A servo motor's rotor needs a disc at each end from which we can drill metal to balance it. The disc sits on the shaft's 24.03 mm ground seat, flat against the end of the magnet core. The magnets reach 25.7 mm from the axis, and the disc also covers their ends.

The finished rotor slides into the stator through a 53 mm bore. In front of the core there is 9 mm of free shaft before the brake hub. Behind the core, a 28 mm collar on the shaft backs the rear disc; its place will follow your thickness. The disc must not lead flux from one magnet to the next. It turns at 3000 rpm and may reach 120 °C, and it can be glued to the core. Forty thousand are needed a year.

Steel across the magnets' ends would short their flux, so the disc is aluminium, 5052-H32. It is a plain ring, blanked from 3 mm sheet, with its bore reamed to 24 mm for the press fit.

The outside is 51 mm. That covers the magnets to within 0.2 mm of their outer face and leaves 1 mm a side when the rotor passes the 53 mm bore.

Three millimetres is enough to balance with: a 4 mm hole near the rim, drilled 2.5 mm deep to the tip of a 140° point, removes 0.07 g at 23 mm, or 1.6 g mm. More is taken out with further holes beside it, never by drilling through, because the magnets lie right behind the disc and would chip. It also uses only a third of the free shaft in front.

Aluminium grows more than the shaft. Over 100 K the bore gains about 0.03 mm on it, which is all the press fit there is. The glue to the core therefore has to hold the disc when hot.

The part in build123d (millimetres):

```python
"""Balance disc."""

from build123d import *

CORE_SEAT_D = 24
DISC_D, DISC_T = 51, 3


def half_section(*corners):
    """A half section in XZ from corners (r, z) or (r, z, fillet radius)."""
    with BuildSketch() as section:
        Polygon(*[c[:2] for c in corners], align=None)
        for r, z, radius in (c for c in corners if len(c) == 3):
            fillet(section.vertices().sort_by_distance((r, z, 0))[0], radius)
    return Plane.XZ * section.sketch


def ring_section(bore, outside, start, end, edge=0):
    """Half section of a ring, with its four edges broken if edge is given."""
    a, b = bore / 2, outside / 2
    if not edge:
        return half_section((a, start), (b, start), (b, end), (a, end))
    return half_section((a + edge, start), (b - edge, start), (b, start + edge), (b, end - edge),
                        (b - edge, end), (a + edge, end), (a, end - edge), (a, start + edge))


bore = CORE_SEAT_D
outside = DISC_D
length = DISC_T
edge = 0

with BuildPart() as piece:
    revolve(ring_section(bore, outside, 0, length, edge), Axis.Z)

result = piece.part
```
